- This is the brake disc of a hand-turned vertical swivel that carries a gripper. Datum: the swivel axis.
- It sits on a hub with a 38 mm spigot and a 66 mm flange, with six M5 threads on a 53 mm circle.
- A floating caliper grips it with 33.5 mm round pads centred 103 mm from the axis. Each pad presses with 1,350 N at a friction of 0.4.
- The caliper's jaw is 63.5 mm wide. Its throat ends 125 mm from the axis, and outside the throat it is solid out to 179 mm.
- The disc also ends the swing. It carries a polyurethane ring, 32 mm across on an M8-threaded shoulder screw, which must meet the jaw's flank 160° either side of the position opposite the jaw.
- Indoors, dry. 30 a year.

Two pads give 2 x 0.4 x 1,350 N x 0.103 m = 111 N m. I cut the disc from 6.35 mm S355 plate by laser and drill it. It is zinc plated with the brake track masked, so the pads run on bare steel.

The pads reach out to 119.75 mm, and the jaw's throat ends at 125 mm. A 240 mm disc supports the whole pad and leaves 5 mm to the throat.

For the ring to touch at 160°, its centre must lie (31.75 + 16) / sin 20° = 139.6 mm from the axis. That is beyond the rim, so the disc has an ear there, with an 8.2 mm hole. The ear is 20 mm wide, narrower than the ring, so the ring meets the jaw before steel does.

The 38.3 mm bore centres the disc on its hub. Six countersunk M5 screws share the torque at about 0.7 kN each.

The model, in OpenSCAD:

```openscad
// Post disc.

$fn = 96;
eps = 0.01;

T6 = 6.35;
CLEARANCE = 5.5;  // M5, ISO 273 medium
SWIVEL_SWING = 160;
JAW_W = 63.5;
BUFFER_D = 32;
BUFFER_THREAD = 8;

// One buffer on +x meets a side of the jaw at each end of the swing.
POST_BUFFER = (JAW_W + BUFFER_D) / 2 / sin(180 - SWIVEL_SWING);
POST_DISC_BOLTS = 53;
d = 240;
bore = 38.3;
ear = 10;

module plain(d, depth) {
    translate([0, 0, -depth - eps])
        cylinder(d = d, h = depth + 2 * eps);
}

// Clearance hole, countersunk for ISO 10642.
module sunk(m, clearance, depth) {
    r = 1.12 * m;
    plain(clearance, depth);
    translate([0, 0, 0.5 - r])
        cylinder(r1 = 0.5, r2 = r + eps, h = r - 0.5 + eps);
}

module outline() {
    circle(d = d, $fn = 360);
    translate([POST_BUFFER + ear - d / 3, -ear])
        offset(r = ear - 2) offset(delta = -(ear - 2))
            square([d / 3, 2 * ear]);
}

difference() {
    linear_extrude(T6)
        difference() {
            outline();
            circle(d = bore, $fn = 192);
        }

    for (k = [0:5])
        rotate([0, 0, 60 * k])
            translate([POST_DISC_BOLTS / 2, 0, T6])
                sunk(5, CLEARANCE, T6);

    translate([POST_BUFFER, 0, T6])
        plain(BUFFER_THREAD + 0.2, T6);
}
```
